Inside a robot's ultraviolet lamp head, three of these carry the ceiling plate, on which the cap rests. They stand on a carriage plate, 90 mm from the head's axis and evenly spaced, and the ceiling's underside lies 241 mm above that plate. An M4 screw comes through each plate on the part's axis, reaching 7 mm in at the foot and 9 mm at the top. Another plate is passed 43 mm up and can be opened to suit. Lamp mirrors and a quartz sleeve leave a space of 12 mm diameter. If the rising head meets an obstacle off centre, one of the three may take the whole 300 N in compression. The surroundings are warm, up to 70 °C, and flooded with ultraviolet light. The yearly need is 360.

Strong ultraviolet light ages plastics and paint, so the post is bare metal: stainless steel 303, which also machines easily. It is bright bar, faced to 241 mm and tapped at both ends on a lathe. Equal lengths keep the ceiling level.

A diameter of 10 mm fits the space with 1 mm to spare all round and leaves 3 mm of wall about an M4 thread. The load does not ask for more: with pinned ends the bar would buckle at π² × 193,000 × 491 / 241² = 16 kN, against 300 N. At the threaded ends the stress is 300 / 66 = 4.5 MPa.

The threads are 11 mm deep, so the longer screw, which reaches 9 mm, cannot touch bottom. Chamfers of 0.5 mm take off the burrs, so that the ends seat flat.

The part in build123d (millimetres):

```python
"""Cage post."""

import math
from build123d import *

WALL = 3  # of the vacuum-formed shells
BASE_TOP = 236
BAND_FOOT = 268
BAND_TOP = 326
SHOULDER_TOP = 1072
WINDOW_FOOT = 1108
CAP_TOP = 1421


def tan(degrees):
    return math.tan(math.radians(degrees))


EDGE = 0.5  # chamfer on turned ends
PITCH = {3: 0.5, 4: 0.7, 5: 0.8, 6: 1.0, 10: 1.5}
CASTOR_H = 96
FLOOR_Z = 64
FLOOR_T = 5
FLOOR_TOP = FLOOR_Z + FLOOR_T
ROOF_T = 4
ROOF_TOP = BASE_TOP - WALL
ROOF_Z = ROOF_TOP - ROOF_T
PLATE_T = 5
MODULE_Z = BAND_FOOT + WALL
MODULE_TOP = MODULE_Z + PLATE_T
DECK_Z = 737
DECK_TOP = DECK_Z + PLATE_T
HEAD_PLATE_Z = SHOULDER_TOP - WALL - PLATE_T
LUG_Z = (BAND_TOP + 4, DECK_TOP)
TRAY_T = 5
TRAY_Z = LUG_Z[0]
TANK_Z = TRAY_Z + TRAY_T
TANK = (280, 220, 323)
GASKET_GAP = 8
LID_Z = TANK_Z + TANK[2] + GASKET_GAP
MOTOR_DROP = 44
HIGH_BUFFER = (10, 3)
CARRIAGE_TOP = HEAD_PLATE_Z - HIGH_BUFFER[1] - 2
LAMP_FLOOR_Z = WINDOW_FOOT - 6
CEILING_Z = 1300
CEILING_T = 3
CEILING_TOP = CEILING_Z + CEILING_T


def half_section(*points):
    """Half a turned piece's section in XZ, from its (radius, height) corners."""
    return Face(Wire.make_polygon([(r, 0, z) for r, z in points]))


def thread_hole(d, depth):
    """(radius, depth) corners of a tapped blind hole: thread, core hole and the drill's point."""
    core, drilled = (d - PITCH[d]) / 2, depth + 3 * PITCH[d]
    return [(d / 2, 0), (d / 2, depth), (core, depth), (core, drilled), (0, drilled + core / tan(70))]


POSTS = {
    "Base post": (16, ROOF_Z - FLOOR_TOP, 6, 15),
    "Gap post": (20, MODULE_Z - ROOF_TOP, 6, 15),
    "Bridge post": (16, CASTOR_H - FLOOR_TOP, 6, 13),
    "Tank post": (12, LID_Z - TANK_Z, 5, 15),
    "Lug post": (12, LUG_Z[0] - MODULE_TOP, 5, 13),
    "Motor post": (10, MOTOR_DROP, 4, 11),
    "Cage post": (10, CEILING_Z - CARRIAGE_TOP, 4, 11),
    "Floor post": (10, LAMP_FLOOR_Z - CARRIAGE_TOP, 4, 11),
    "Cap post": (10, CAP_TOP - WALL - CEILING_TOP, 4, 11),
}


def post(d, length, thread, depth):
    hole, r = thread_hole(thread, depth), d / 2
    if length < 2 * hole[-1][1] + 2:
        hole = hole[:3]  # the core hole runs through
    with BuildPart() as part:
        revolve(half_section(*hole[::-1], (r - EDGE, 0), (r, EDGE), (r, length - EDGE), (r - EDGE, length), *((x, length - z) for x, z in hole)),
                Axis.Z)
    return part.part


result = post(*POSTS['Cage post'])
```
